The hub joins two folding blades to the motor of a spraying drone and must hold them at 3,840 rpm, when each pulls outwards with 1.9 kN. It sits on a flat cap, 66 mm across, with four M3 threads on a 30 mm circle, round a shaft head 15.95 mm across and 3 mm high; each blade's eye, 22 mm across and 11 mm high with its washers, turns on a 9.97 mm steel sleeve 30 mm from the axis, clamped by an M5 button-head screw from below, and a 3 mm bar bolted over the top holds the sleeves' upper ends. The blades must swing at least 100 degrees either way; the machine works in rain and spray, and 1,200 hubs are needed yearly.

The sleeve is held at both ends, so hub and bar each take about half a blade's pull, 0.95 kN. In the hub it sits in a 10 mm seat 1.5 mm deep; with 0.3 mm off for the sleeve's chamfer it bears with 950 / 12 = 79 MPa. 7075 carries that easily.

The floor is 7 mm thick. From below, a 3 mm sink hides the M5 head, 2.75 mm high, which would otherwise foul the cap. That leaves a 2.5 mm web between sink and seat for the screw to clamp.

A middle block rises 11 mm above the floor and sets the gap for eyes and washers. Its flanks are 15 mm from the axis, so an eye of 11 mm radius clears them by 4 mm and the blade can swing past square. The 16 mm bore centres on the shaft's head.

The arms are 22 mm wide, as wide as the eyes, with small lobes round the M3 screws. All features open up or down, so two milling set-ups reach them. Inside corners are R3.25.

The model, in CadQuery:

```python
"""Propeller hub."""

import math
import cadquery as cq

SIDES = (-1, 1)
CLEAR = {3: 3.4, 5: 5.5}
HUB_PCD = 30
HUB_LOBE_R = 4.5
HUB_W = 22
HUB_T = 7
HUB_GAP = 11
HUB_BLOCK = 15
HUB_BORE = 16
HUB_CORNER = 3.25
BLADE_X = 30
ROOT_SEAT = 10
HUB_PILOT = 1.5
HUB_SINK = 3


def polar(r, degrees):
    a = math.radians(degrees)
    return (r * math.cos(a), r * math.sin(a))


HUB_SCREWS = [polar(HUB_PCD / 2, 45 + 90 * i) for i in range(4)]
BLADES = [(s * BLADE_X, 0) for s in SIDES]


def hub_blank(length):
    """The hub seen from above, with a lobe round each screw; length is the distance between the centres of its round ends."""
    height = HUB_T + HUB_GAP
    lobes = cq.Workplane("XY").pushPoints(HUB_SCREWS).circle(HUB_LOBE_R).extrude(height)
    return (
        cq.Workplane("XY")
        .slot2D(length + HUB_W, HUB_W)
        .extrude(height)
        .union(lobes)
        .edges("|Z")
        .filter(lambda e: abs(e.Center().x) < 2 * HUB_LOBE_R + HUB_SCREWS[0][0])
        .fillet(HUB_CORNER)
    )


gaps = (
    cq.Workplane("XY", origin=(0, 0, HUB_T))
    .pushPoints([(s * (HUB_BLOCK + BLADE_X), 0) for s in SIDES])
    .box(2 * BLADE_X, 2 * BLADE_X, HUB_GAP, centered=(True, True, False))
)
sinks = cq.Workplane("XY").pushPoints(BLADES).circle(ROOT_SEAT / 2).extrude(HUB_SINK)
pilots = (
    cq.Workplane("XY", origin=(0, 0, HUB_T))
    .pushPoints(BLADES)
    .circle(ROOT_SEAT / 2)
    .extrude(-HUB_PILOT)
)

hub = (
    hub_blank(2 * BLADE_X)
    .cut(gaps)
    .faces(">Z")
    .workplane(origin=(0, 0, 0))
    .hole(HUB_BORE)
    .pushPoints(HUB_SCREWS)
    .hole(CLEAR[3])
    .pushPoints(BLADES)
    .hole(CLEAR[5])
    .cut(sinks)
    .cut(pilots)
)

result = hub
```
